All cables of a crane fork end at six panel sockets, so the fork can be unplugged and exchanged. Design what holds the sockets on the base plate; 120 are needed yearly.

Datum: the plate's outer face and lower edge. Five sockets have 16 mm threads with nuts 19 mm across flats, and one has a 20 mm thread with a 24 mm nut. They go in from behind with their leads already on, and the plugs enter parallel to the plate. The threads leave 8 mm for panel and nut together; the nuts are up to 3 mm thick.

Room: 80 mm out from the plate, and from 45 mm below its lower edge to 50 mm above, where moving parts pass. Someone may tug a plug with 100 N. The air is damp, with splashes.

Six sockets need a flat panel square to the plate, and a single bend provides it. I use 3 mm 304 sheet, laser cut. The panel is 65 mm wide and 80 mm high, with a 36 mm leg back along the plate.

Holes are 16.3 and 20.3 mm. The four lower sockets stand about 25 mm apart, so the 19 mm nuts, 22 mm over their corners, can turn. The larger socket sits above them, 29 mm from its neighbour.

The panel is weakest along the column of holes nearest the plate, where about 27 mm of its height is left. A 100 N tug on the outermost socket acts 31 mm further out: 3,100 × 6 / (27 × 3²) = 77 MPa, which 304 stands.

Two M5 screws, 26 mm apart in height, hold the leg. The panel reaches from 32 mm below the plate's edge to 48 mm above it, clear of the moving parts.

The part in FreeCAD (millimetres):

```python
"""Socket bracket. x counts from the plate's outer face; z = 0 is the panel's mid-height, 8 mm above the plate's lower edge."""

import math
import FreeCAD as App
import Part
from FreeCAD import Vector

CLEAR = {3: 3.4, 4: 4.5, 5: 5.5, 6: 6.6, 8: 9}
SHEET_T, SHEET_CORNER = 3, 2
PANEL_W = 65
PANEL_H = 80
PANEL_LEG = 36
PANEL_SCREWS = [(-26, z) for z in (4, 30)]
SIGNALS_AT, POWER_AT = [(20.5, -2), (45, -27), (45, -2), (20.5, -27), (52, 24)], (23, 24)  # two switches, sensor, two encoders; motor
SOCKET_THREAD = 16
POWER_THREAD = 20
SOCKET_PLAY = 0.3


def on(face, level, points):
    """Places on a face that looks along "+X", "-Z" and so on; the points give the other two coordinates in x, y, z order."""
    k = "XYZ".index(face[1])
    normal = [0, 0, 0]
    normal[k] = int(face[0] + "1")
    return [(Vector(*p[:k], level, *p[k:]), Vector(*normal)) for p in points]


def drilled(shape, places, d, depth):
    return shape.cut([Part.makeCylinder(d / 2, depth, point, -normal) for point, normal in places])


def angle_section(t, long_leg, short_leg):
    """Sheet bent square at an inner radius of t. The outer corner is the origin; the legs' signs give their ways."""
    u, v = math.copysign(t, long_leg), math.copysign(t, short_leg)
    c = math.sqrt(0.5)
    long_end = Part.makePolygon([Vector(2 * u, 0), Vector(long_leg, 0), Vector(long_leg, v), Vector(2 * u, v)])
    inner = Part.Arc(Vector(2 * u, v), Vector((2 - c) * u, (2 - c) * v), Vector(u, 2 * v)).toShape()
    short_end = Part.makePolygon([Vector(u, 2 * v), Vector(u, short_leg), Vector(0, short_leg), Vector(0, 2 * v)])
    outer = Part.Arc(Vector(0, 2 * v), Vector(2 * (1 - c) * u, 2 * (1 - c) * v), Vector(2 * u, 0)).toShape()
    return Part.Face(Part.Wire(long_end.Edges + [inner] + short_end.Edges + [outer]))


section = angle_section(SHEET_T, PANEL_W, -PANEL_LEG)
bracket = section.translated(Vector(0, 0, -PANEL_H / 2)).extrude(Vector(0, 0, PANEL_H))
corners = [e for e in bracket.Edges if abs(e.Length - SHEET_T) < 1e-4]
bracket = bracket.makeFillet(SHEET_CORNER, corners)
bracket = drilled(bracket, on("-X", 0, PANEL_SCREWS), CLEAR[5], SHEET_T)
bracket = drilled(bracket, on("+Y", 0, SIGNALS_AT), SOCKET_THREAD + SOCKET_PLAY, SHEET_T)
bracket = drilled(bracket, on("+Y", 0, [POWER_AT]), POWER_THREAD + SOCKET_PLAY, SHEET_T)

result = bracket
Part.show(result)
```
